- Fills the height between a pallet's deck and the fork tine on its right side, and passes the load on.
- Datum: the deck's rear edge and underside.
- The tine's top is 45 mm below the deck. It is 80 mm wide, enters from the rear and ends 915 mm in.
- Sideways there is room from 48 to 505 mm off the pallet's middle; the tine's middle is at 450 mm.
- Five deck boards, 17 mm thick, can take 5 × 45 mm wood screws from above, at 200, 350, 650, 800 and 950 mm, all 430 mm off the pallet's middle.
- Load: 1500 N in bumps. The front board lies almost wholly beyond the tine's tip and needs support.
- It may stand out ahead of the deck.
- Five a year, in field use.

This is a packing piece that also has to hold screws, so planed pine is enough. It is sawn to 1100 × 140 × 45 mm, the thickness being the gap itself. At 140 mm it is 60 mm wider than the tine, so the fork need not be steered in exactly.

It begins 135 mm from the deck's rear edge and runs on past the front one. That way the front board, which lies almost wholly beyond the tine's tip, rests on it too.

The rear end is cut back at 45° over the full thickness on its underside. A tine that arrives slightly high slides under it instead of striking the end grain.

Five 3.5 mm pilot holes keep the wood from splitting. Each screw passes 17 mm of board and holds in 28 mm of plank.

CAD program (build123d, mm):

```python
"""Plank."""

from functools import cache
from math import radians, tan
from build123d import *

PALLET_LENGTH = 1000
DECK_BOARD_W = 100
DECK_BOARDS = 7
DECK_PITCH = (PALLET_LENGTH - DECK_BOARD_W) / (DECK_BOARDS - 1)
DECK_XS = [DECK_BOARD_W / 2 + k * DECK_PITCH for k in range(DECK_BOARDS)]
PLANK_L = 1100
PLANK_W = 140
PLANK_T = 45
PLANK_XS = (135, 15)  # rear ends, right and left
PLANK_LEAD = 45  # their bevel leads the tines in
PLAIN_BOARD_XS = [DECK_XS[k] for k in (1, 2, 4, 5, 6)]  # each is screwed to both planks
PILOT_D = 3.5


def outline(corners, plane=Plane.XY):
    """A sketch through corners (x, y), rounded where a radius follows: (x, y, r)."""
    with BuildSketch() as sketch:
        Polygon(*[c[:2] for c in corners], align=None)
        for x, y, radius in (c for c in corners if len(c) == 3):
            fillet(sketch.vertices().sort_by_distance((x, y, 0))[0], radius)
    return plane * sketch.sketch


def plank_holes(rear):
    return [(x - rear, 0) for x in PLAIN_BOARD_XS]


def screwed_plank(rear):
    """The origin is under its rear end, level with the tine's top; that end lies this far ahead of the deck's rear edge."""
    with BuildPart() as plank:
        extrude(outline([(PLANK_T * tan(radians(PLANK_LEAD)), 0), (PLANK_L, 0), (PLANK_L, PLANK_T), (0, PLANK_T)], Plane.XZ), PLANK_W / 2, both=True)
        with Locations(*plank_holes(rear)):
            Hole(PILOT_D / 2)
    return plank.part


@cache
def make_plank():
    return screwed_plank(PLANK_XS[0])


result = make_plank()
```
